This O-ring is the only seal in a small clamped vacuum joint that is opened and closed again many times. It sits around a metal ring, in a concave groove with an 18.6 mm root diameter and a 2.6 mm radius, and must hold there by its own grip. To get in, it passes over a lip 19.6 mm in diameter, by hand.

Two flat flange faces close on it from both sides and stop 3.9 mm apart, symmetric about the groove's mid-plane. The faces reach out to 30 mm in diameter; the squeezed seal should stay within that at room temperature. Aim for 15 to 28% squeeze.

One side sees vacuum down to 1e-6 mbar, at times 1 bar of overpressure, and mineral pump-oil vapour. Temperature runs from 0 to 130 °C. We use 50,000 a year.

Oil vapour rules out EPDM and 130 °C makes nitrile doubtful, so the rubber is FKM, at 75 Shore A.

An 18 mm bore on the 18.6 mm root gives 3.3% stretch, enough to grip. Passing the lip takes 9%, which can be done by hand. The 5 mm cord thins to 4.94 mm when fitted, and the faces squeeze it by (4.94 − 3.9)/4.94 = 21%. At constant volume it then spreads to about 29.8 mm, just inside the faces at nominal size; a cord 0.1 mm thicker would reach about 30.2 mm. A 5.33 mm cord would spread past them.

The section is a plain circle, so either side can face either flange. The ring is compression moulded in a tool split at mid-height. That puts the flash line on the inner and outer diameters, clear of both sealing bands. A post-cure after washing removes volatiles before the rubber meets vacuum.

The model, in FreeCAD:

```python
"""O-ring."""

import FreeCAD as App
import Part
from FreeCAD import Vector

O_RING_BORE = 18
CORD = 5

o_ring = Part.makeTorus((O_RING_BORE + CORD) / 2, CORD / 2)

result = o_ring
Part.show(result)
```
